Needed: a coupling between a hollow actuator and the shaft that turns a robot's arms, 300 a year. Torque peaks at 127 N m in both directions, and there must be no play. Heights are from the actuator's output face, which is Ø80 with a Ø50 recess 3.5 deep and twelve M4 threads on Ø70. The shaft comes down from above after the coupling is in place. Its tail is Ø36, ends 1 mm above the output face, and has two opposite flats, 12 long and 1 deep, centred at 16.5. The tail is bored Ø27, and a second shaft of Ø26 turns in it and runs on down through the actuator, so the coupling must be open right through. The shaft must come out again for service. All this sits in a Ø86 bore, with a lock nut 30 mm above the output face. A key can reach in from two opposite sides, between 6 and 27 mm up. Dry air, up to 40 °C.

A keyed joint would have play, so the hub grips the shaft by friction. It is turned from 304: a 3 mm spigot centres it in the Ø50 recess, a Ø80 x 6 flange takes the screws, and a Ø60 collar rises to 24 mm, 6 below the lock nut.

One slit down the hub's full height and a second, halfway round above the flange, free that half of the collar to close. An M6 screw across the slit draws it onto the tail. Two M6 set screws bear on the flats and lock the shaft if the grip slips. All three lie 16.5 mm up, in reach of the key.

Twelve M4 screws of class 12.9 at 6 kN hold 12 x 6,000 x 0.15 x 0.035 = 378 N m by friction, three times the peak. The slit lies midway between two of them.

The model, in build123d:

```python
"""Outer clamp hub."""

import math
from collections import namedtuple
from build123d import *

SNUG = 0.01
LEAD_IN = 0.5
CLEAR = {2.5: 2.9, 3: 3.4, 4: 4.5, 5: 5.5, 6: 6.6, 8: 9}
COUNTERBORE = {3: 6.5, 4: 8, 5: 10, 6: 11, 8: 15}
UP = (0, 0, 1)
RIGHT = (1, 0, 0)
BELOW = (Align.CENTER, Align.CENTER, Align.MAX)


def polar(radius, angle, x=0, y=0):
    return x + radius * math.cos(math.radians(angle)), y + radius * math.sin(math.radians(angle))


def circle(diameter, count, start=0, x=0, y=0):
    """Points evenly spaced on a bolt circle."""
    return [polar(diameter / 2, start + 360 * k / count, x, y) for k in range(count)]


Actuator = namedtuple("Actuator", "flange flange_t bolts screw pilot motor length output output_bolts output_screws recess hollow collar")
SIZE_25 = Actuator(114, 30, 102, 5, 86, 88, 109, 80, 70, 12, 50, 27, 60)
SIZE_20 = Actuator(94, 25, 84, 4, 74, 74, 108, 67, 58, 6, 40, 19, 50)
ACTUATORS = (SIZE_25, SIZE_20, SIZE_20)
TAILS = (36, 26, 18)  # the shafts' lower ends
HUB_PILOT_H = 3  # centres a clamp hub in the recess of its actuator's output
HUB_FLANGE, HUB_H, HUB_SLIT, HUB_SLIT_Z, HUB_SCREW_Z, HUB_SEAT, HUB_WALL = 6, 24, 1.2, 8, 16.5, 8, 5.5  # clamp hubs


def spot(x, y, z, out=UP):
    """A place on a face, its Z axis pointing out of the metal."""
    return Location(Plane((x, y, z), z_dir=out))


def spots(points, z, out=UP):
    return [spot(x, y, z, out) for x, y in points]


def sunk(size):
    """How deep a cap screw's head is let in."""
    return size + 0.5


def drill(at, diameter, depth):
    with Locations(*at):
        Cylinder(diameter / 2, depth, align=BELOW, mode=Mode.SUBTRACT)


def counterbore(at, size, depth, sink=None):
    drill(at, CLEAR[size], depth)
    drill(at, COUNTERBORE[size], sink or sunk(size))


def profile(*points):
    """Half the section of a turned piece, from diameters and heights; a third number chamfers that corner."""
    tips, line = [Vector(d / 2, 0, z) for d, z, *_ in points], []
    for point, before, tip, after in zip(points, tips[-1:] + tips, tips, tips[1:] + tips):
        line += [tip + (other - tip).normalized() * point[2] for other in (before, after)] if point[2:] else [tip]
    return Face(Wire.make_polygon(line))


def output_bolts(a):
    """The clamp hub's slit lies midway between two of them."""
    return circle(a.output_bolts, a.output_screws, 180 / a.output_screws - 90)


def pinch_spot(k):
    return spot(HUB_SEAT, -TAILS[k] / 2 - HUB_WALL, HUB_SCREW_Z, RIGHT)


def across(radius, z=HUB_SCREW_Z):
    """Two places that face away from each other on the X axis."""
    return [spot(side * radius, 0, z, (side, 0, 0)) for side in (1, -1)]


k = 0

a, bore, seat = ACTUATORS[k], TAILS[k], pinch_spot(k)
with BuildPart() as part:
    revolve(profile((bore, -HUB_PILOT_H, LEAD_IN), (a.recess - SNUG, -HUB_PILOT_H, LEAD_IN), (a.recess - SNUG, 0), (a.output, 0, LEAD_IN), (a.output, HUB_FLANGE, LEAD_IN),
                    (a.collar, HUB_FLANGE), (a.collar, HUB_H, LEAD_IN), (bore, HUB_H, LEAD_IN)))
    with Locations((0, 0, HUB_SLIT_Z)):
        Box(a.output, a.output, HUB_SLIT, align=(Align.CENTER, Align.MAX, Align.MIN), mode=Mode.SUBTRACT)
    Box(HUB_SLIT, a.output, 2 * HUB_H, align=(Align.CENTER, Align.MAX, Align.CENTER), mode=Mode.SUBTRACT)
    counterbore([seat * Pos(0, 0, 20)], 6, 20 + HUB_SEAT, 20)
    drill([seat], 6, a.collar)
    drill(across(a.collar / 2), 6, a.collar / 2)
    drill(spots(output_bolts(a), HUB_FLANGE), CLEAR[4], HUB_FLANGE)

result = part.part
```
